Nine of these carry the pivot pins of a toy claw. Datum: the outer face of the wall that holds the lug, at mid height.

- Pin: 2 mm, free to turn, 13.5 mm out from the datum. It loads the lug with up to about 35 N in the lug's own plane, outward as well as up and down.
- Wall: 2 mm thick, with a mortise 16 × 2.2 mm, centred on the datum.
- Discs above and below: 25.5 mm apart. The lower one is 2 mm thick, with a slot 2.2 mm wide that runs from the wall's face 2.7 mm outward. Under it, at least 0.5 mm is free.
- At one end of travel a link 13.5 mm wide passes in the same plane. Its centre line starts 40.6 mm above the pin and runs outward and down, 67° from level.
- Pushed in by hand, without glue; must not pull out.
- 450,000 a year.

Friction alone shouldn't hold a part that is pulled outward, so the lug has two fixings. A tenon 16.25 mm long is pressed through the wall. A tab 2.5 mm wide, next to the wall, then drops into the lower disc's slot and locks the lug as the wall goes down.

It is laser-cut from 2 mm plywood. The eye is 20 mm long and 25 mm high, which leaves 0.25 mm to each disc and gives tall shoulders against the wall to resist tipping. The pin hole is 2.2 mm, with 5.4 mm of wood beyond it.

The outer corners have a 7.5 mm radius because of the passing link. A square corner would stand in its path; the rounded one clears it by about 0.5 mm. Tenon and tab have 0.4 mm chamfers and stand out by as much, so that they hold over the full sheet.

CAD program (CadQuery, mm):

```python
"""Lug. A pivot eye; its shoulders, at x = 0, bear on the wall. Its tenon is pressed through the wall, and its tab then locks it in the floor."""

import cadquery as cq

SHEET = 2
PRESS = 0.25  # a tenon is this much longer than its mortise, and still grips when both stray by the laser's 0.1
LEAD_IN = 0.4  # chamfer on tenons and tabs; a hidden tenon stands out by as much, and grips over the whole sheet
PIVOT_HOLE = 2.2
WALL_R = 30  # from the claw's axis to the inner face of a wall
WALL_H = 25.5
LUG_L, LUG_H, LUG_R = 20, 25, 7.5
LUG_MORTISE = 16
LUG_TAB = 2.5  # under each lug, next to the wall; it stands in the floor, so that the lug can't be drawn out
PIVOT_R = 45.5  # from the claw's axis to the pin
PIN_HOLE_X = PIVOT_R - WALL_R - SHEET

tenon = (
    cq.Workplane("XY")
    .box(SHEET + LEAD_IN, LUG_MORTISE + PRESS, SHEET, centered=(False, True, False))
    .translate((-(SHEET + LEAD_IN), 0, 0))
    .edges("|Z and <X")
    .chamfer(LEAD_IN)
)

tab_h = WALL_H / 2 + SHEET + LEAD_IN
tab = (
    cq.Workplane("XY")
    .box(LUG_TAB, tab_h, SHEET, centered=False)
    .translate((0, -tab_h, 0))
    .edges("|Z and <Y")
    .chamfer(LEAD_IN)
)

lug = (
    cq.Workplane("XY")
    .box(LUG_L, LUG_H, SHEET, centered=(False, True, False))
    .edges("|Z and >X")
    .fillet(LUG_R)
    .union(tenon)
    .union(tab)
    .faces(">Z")
    .workplane(origin=(PIN_HOLE_X, 0, 0))
    .hole(PIVOT_HOLE)
)

result = lug
```
